- Turns with a strap reel and clamps the coil between two discs.
- Datum: the uprights' centre plane; forward is positive.
- Two nylon bushes, 17 mm long and 15.98 mm bore when fitted, have outer faces at -41.1 and +45.9 mm. They close a few hundredths in damp.
- Behind them: a 3 mm thrust washer with a 17 mm bore, then a DIN 6799 clip, size 12, 1.3 mm thick. End play is 0.5 mm at each end.
- The rear disc's hub has a 16 mm bore and sits from +46.4 to +55.1 mm.
- The front disc slides on by a sleeve of 19.4 mm bore.
- An M12 nut lies from +203 to +214 mm on a 150 mm coil, and 10 mm either way on others.
- Loads: 250 N at +125 mm; up to 2,500 N of clamp, when a hand leans on the nut with the reel held.
- 3,000 a year.

I turn the spindle from 19.05 mm S355 bar, which gives the front sleeve 0.36 mm of play. The journal is 15.85 mm: 0.13 mm under the fitted bushes, so that damp nylon does not seize it. Bending at the front bush is 250 N x 88 mm = 22 N·m, or 56 MPa.

The journal ends in a shoulder at +55.1 mm. The hub butts against it and is welded there. Shoulder, journal and clip groove are cut in one chucking, since together they set the end play.

In front, a 6 mm cone brings the bar down to the M12 thread and leads the sleeve on when a disc is refitted. The thread is 40 mm long, from +182 to +222 mm. On the widest coil the nut still has about 6 mm of full thread, ample for 2,500 N. The tip is rounded by 3 mm.

The part in CadQuery (millimetres):

```python
"""Spindle. From the rear: clip groove, journal, the shoulder for the hub flange, plain bar, cone and thread.

z = 0 is the spindle's rear end, 49.6 mm behind the uprights' centre plane; +z is forward.
"""

import cadquery as cq

EDGE = 0.5  # chamfer on turned ends
REAR_AT = 45
DISC_T = 0.91  # sheet; the rear disc is the front one turned round
RECESS = 16
DISH = 8  # the floor falls toward the dome: as a cone it bears the clamp
DOME_H = 19
FLANGE_T = 2.7
PILOT_H = 6
SPINDLE_D, SPINDLE_JOURNAL_D, SPINDLE_TAIL = 19.05, 15.85, 5  # it turns with the reel; the journal leaves room for the nylon bushes to close and swell
TIP_D = 12
TIP_AT = 222
TIP_R = 3
TIP_LENGTH, LEAD_IN = 40, 6  # thread for coils of 140 to 160; a cone leads the hub sleeve on to the bar
BEARING_LENGTH = 85
BUSH_FLANGE = 1
THRUST_T = 3
END_PLAY = 1
CLIP_GROOVE_D = 12
CLIP_GROOVE_W = 1.35
DOME_Z = DOME_H - RECESS - DISH
FLANGE_AT = REAR_AT - DOME_Z - DISC_T
BEARING_AT = FLANGE_AT - FLANGE_T - END_PLAY / 2 - BUSH_FLANGE - BEARING_LENGTH
THRUST_AT = BEARING_AT - BUSH_FLANGE - END_PLAY / 2 - THRUST_T
SPINDLE_AT = THRUST_AT - SPINDLE_TAIL
SPINDLE_LENGTH, SPINDLE_JOURNAL = TIP_AT - SPINDLE_AT, FLANGE_AT + PILOT_H - SPINDLE_AT

journal, bar, tip, root = SPINDLE_JOURNAL_D / 2, SPINDLE_D / 2, TIP_D / 2, SPINDLE_LENGTH - TIP_LENGTH
groove = (
    cq.Workplane("XY", origin=(0, 0, SPINDLE_TAIL - CLIP_GROOVE_W))
    .circle(bar)
    .circle(CLIP_GROOVE_D / 2)
    .extrude(CLIP_GROOVE_W)
)
spindle = (
    cq.Workplane("XZ")
    .polyline([(0, 0), (journal, 0), (journal, SPINDLE_JOURNAL), (bar, SPINDLE_JOURNAL), (bar, root - LEAD_IN), (tip, root),
               (tip, SPINDLE_LENGTH), (0, SPINDLE_LENGTH)])
    .close()
    .revolve(360, (0, 0, 0), (0, 1, 0))
    .cut(groove)
    .faces("<Z").edges().chamfer(EDGE)
    .faces(">Z").edges().fillet(TIP_R)
)

result = spindle
```
